A surge protector's plug holds this pin down while it is healthy; when the plug trips or is pulled, the pin must rise 1.8 mm and lift an alarm rocker. Heights count from the plastic deck on which its spring stands. The plug presses on its tip at 17.5 mm. The pin passes a 2.7 mm hole in a ceiling at 11.1 mm, with a funnel below, and is guided lower down in a 6.1 mm tube that ends at 6.6 mm. The rocker's underside is at 7 mm, and its edge reaches to 1.7 mm from the pin's axis. The spring is 3.4 mm in diameter, 5.8 mm long when held down, and gives 0.9 N with the pin risen. Live contacts stand nearby. 180,000 a year.

Live metal close by rules out a metal pin, so I mould it in PA6 V0, which also slides well. It is a round part, parted at the rim of its cup, with the core forming the bore.

The cup, 5.8 mm in diameter and 6.4 mm high, does three jobs. It runs in the tube with 0.15 mm all round, its 3.7 mm bore houses the spring, and its shoulder lifts the rocker. A 1.2 mm roof takes the spring's push.

Above it a 2.4 mm stem passes the hole in the ceiling. A 3 mm collar at the stem's root is too big for that hole, so the pin can't escape upward when no plug is in. It leaves room for the full 1.8 mm of lift. The tip narrows to 1 mm across, so that it finds the funnel when the housing goes on and the opening in the plug afterwards.

The model, in build123d:

```python
"""Sensing pin, tip up. z = 0 is the rim of its cup, 0.6 mm above the deck while the plug holds the pin down."""

from build123d import *

PLAY = 0.1
RAIL_H = 7.5
BAY_Z = 22.4
KERB_H = 3.1
CEILING_Z = BAY_Z - 2
DECK_Z = RAIL_H + 1.8
PIN_D = 2.4
PIN_LIFT = 1.8
PIN_RESERVE = 0.7
PIN_Z = DECK_Z + 0.6
CUP_D = 5.8
CUP_ROOF = 1.2
PIVOT_Z = 17.3
ROCKER_T = 2
CUP_Z = PIVOT_Z - ROCKER_T / 2
PIN_SPRING_D = 3.4
CARRIER_H = 39.8
RIM = 1
HOLLOW_H = KERB_H + PLAY
TRAY_Z = (HOLLOW_H + RIM + 0.1, CARRIER_H - RIM)
SHUTTER_Z = (TRAY_Z[0] + PLAY, TRAY_Z[1] - 0.25)

cup, collar, tip, r = CUP_Z - PIN_Z, CEILING_Z - PIN_LIFT - PIN_RESERVE - PIN_Z, BAY_Z + SHUTTER_Z[0] - PIN_Z, PIN_D / 2
with BuildPart() as pin:
    with BuildSketch(Plane.XZ):
        Polygon((0, cup - CUP_ROOF), (PIN_SPRING_D / 2 + 0.15, cup - CUP_ROOF), (PIN_SPRING_D / 2 + 0.2, 0), (CUP_D / 2, 0), (CUP_D / 2 - 0.06, cup), (r + 0.3, cup),
                (r + 0.27, collar), (r, collar), (r - 0.08, tip - 0.7), (r - 0.7, tip), (0, tip))
    revolve(axis=Axis.Z)

result = pin.part
```
